An aileron on a survey drone consists of a flat upper skin, 0.5 mm thick and sloping down 9.6° aft, and the piece asked for here, which gives it depth and closes it below. The hinge line runs 1 mm ahead of the upper skin's front edge; from this line the aileron reaches 111.5 mm aft, and it is 480 long. It swings 25° up and 32° down, with the wing's upright rear wall 1.5 mm ahead of the hinge line, and at rest its underside must continue the wing's lower face, 12.2° from the upper one. A rib 3 mm thick closes each end, and a 3 mm control horn comes out through the underside at mid-span, 36 mm behind the hinge. Air loads reach about 30 N and 1.6 N m about the hinge. Annual need: 120, for left and right wings.

Weight behind a hinge invites flutter, so the piece should be thin, and its closed wedge gives the stiffness. I vacuum-form it from 0.8 mm polycarbonate: an open vee about 21 mm deep with a keel of 2.8 mm outside radius and a low lip at the trailing edge. With the mould tipped 5° the lip has draft too, and the piece releases without undercuts.

The nose face leans back 45° from a square to the upper skin, which is 35° from the wing's upright wall. When the aileron is 32° down, 3° of that is still left, so the nose does not reach the wall. The underside rises aft at 12.2° to the upper skin, and continues the wing's lower face. The wing's trailing edge is 2.2 mm thick: an underside that tapered to the 0.5 mm skin would lie 1.7 mm above that face, so a lip 1.7 mm high joins it to the skin at the trailing edge. The lip gives the glue an edge only 0.8 mm wide. With 0.8 N m on each side of the horn and about 1200 mm² inside the wedge, that is 800 / (2 x 1200 x 0.8) = 0.4 MPa of shear, which is little for a glue. The ribs and the horn must be 1.7 mm deeper than for a plain taper, which I ask of their designer.

The top edges are trimmed to a plane, where the flat skin is glued on. A slot of 15 x 3.4 mm lets the horn through on its slant. As it sits at mid-span and both ends are alike, one shell serves both wings.

The part in FreeCAD (millimetres):

```python
"""Aileron shell. The origin is on the hinge line at mid-span; x runs aft along the upper skin, which is drawn level, with its upper face at z = 0."""

import math
import FreeCAD as App
import Part
from FreeCAD import Vector

BOND = 0.05
AILERON_Y = (1170, 1650)
AILERON_CHORD = 111.5511  # from the hinge line to the trailing edge
HINGE_GAP = 1
SURFACE_SKIN = 0.5
SURFACE_WALL = 0.8
SURFACE_R = 2.8
LIP = 1.75  # from the skin down to the underside at the trailing edge, with the glue line
HORN_THICK = 3
WEDGE = 12.2
LEAN = 45
HORN_X = 36


def sin(a):
    return math.sin(math.radians(a))


def cos(a):
    return math.cos(math.radians(a))


def tan(a):
    return math.tan(math.radians(a))


def wedge_wire(nose, tail, y, inside, top):
    """The section of a surface's shell, inside its outer face by so much and cut off at the height top."""
    lean, rise = Vector(sin(LEAN), 0, -cos(LEAN)), Vector(cos(WEDGE), 0, sin(WEDGE))
    a = Vector(nose + inside / cos(LEAN), y, -SURFACE_SKIN)
    b = Vector(tail + LIP / tan(WEDGE) - inside / sin(WEDGE), y, -SURFACE_SKIN)  # b is where the underside would meet the skin
    keel = a + lean * ((b.x - a.x) * sin(WEDGE) / cos(LEAN - WEDGE))
    r, half = SURFACE_R - inside, (90 + LEAN - WEDGE) / 2
    arc = [
        keel - lean * (r / tan(half)),
        keel + (rise - lean).normalize() * (r / sin(half) - r),
        keel + rise * (r / tan(half)),
    ]
    end = b + rise * ((tail - inside - b.x) / rise.x)  # foot of the lip
    front = a + lean * ((top - a.z) / lean.z)
    back = Vector(end.x, y, top)
    return Part.Wire([
        Part.LineSegment(front, arc[0]).toShape(),
        Part.Arc(*arc).toShape(),
        Part.LineSegment(arc[2], end).toShape(),
        Part.LineSegment(end, back).toShape(),
        Part.LineSegment(back, front).toShape(),
    ])


def surface_body(inside=0.0, top=-SURFACE_SKIN - BOND, past=0):
    y = (AILERON_Y[1] - AILERON_Y[0]) / 2 + past
    section = Part.Face(wedge_wire(HINGE_GAP, AILERON_CHORD, -y, inside, top))
    return section.extrude(Vector(0, 2 * y, 0))


def surface_floor():
    """The lower face of a surface where the horn comes through, with z inward and x square to the hinge."""
    z = -SURFACE_SKIN - LIP - (AILERON_CHORD - HORN_X) * tan(WEDGE)
    return App.Placement(Vector(HORN_X, 0, z), App.Rotation(Vector(0, 1, 0), -WEDGE))


def horn_slot(depth=4):
    length, r = 15, (HORN_THICK + 0.4) / 2
    x = length / 2 - r
    wire = Part.Wire([
        Part.LineSegment(Vector(-x, -r, -depth), Vector(x, -r, -depth)).toShape(),
        Part.Arc(Vector(x, -r, -depth), Vector(x + r, 0, -depth), Vector(x, r, -depth)).toShape(),
        Part.LineSegment(Vector(x, r, -depth), Vector(-x, r, -depth)).toShape(),
        Part.Arc(Vector(-x, r, -depth), Vector(-x - r, 0, -depth), Vector(-x, -r, -depth)).toShape(),
    ])
    slot = Part.Face(wire).extrude(Vector(0, 0, 2 * depth))
    return slot.transformed(surface_floor().toMatrix())


shell = surface_body()
shell = shell.cut(surface_body(SURFACE_WALL, 1, 1))
shell = shell.cut(horn_slot())

result = shell.removeSplitter()
Part.show(result)
```
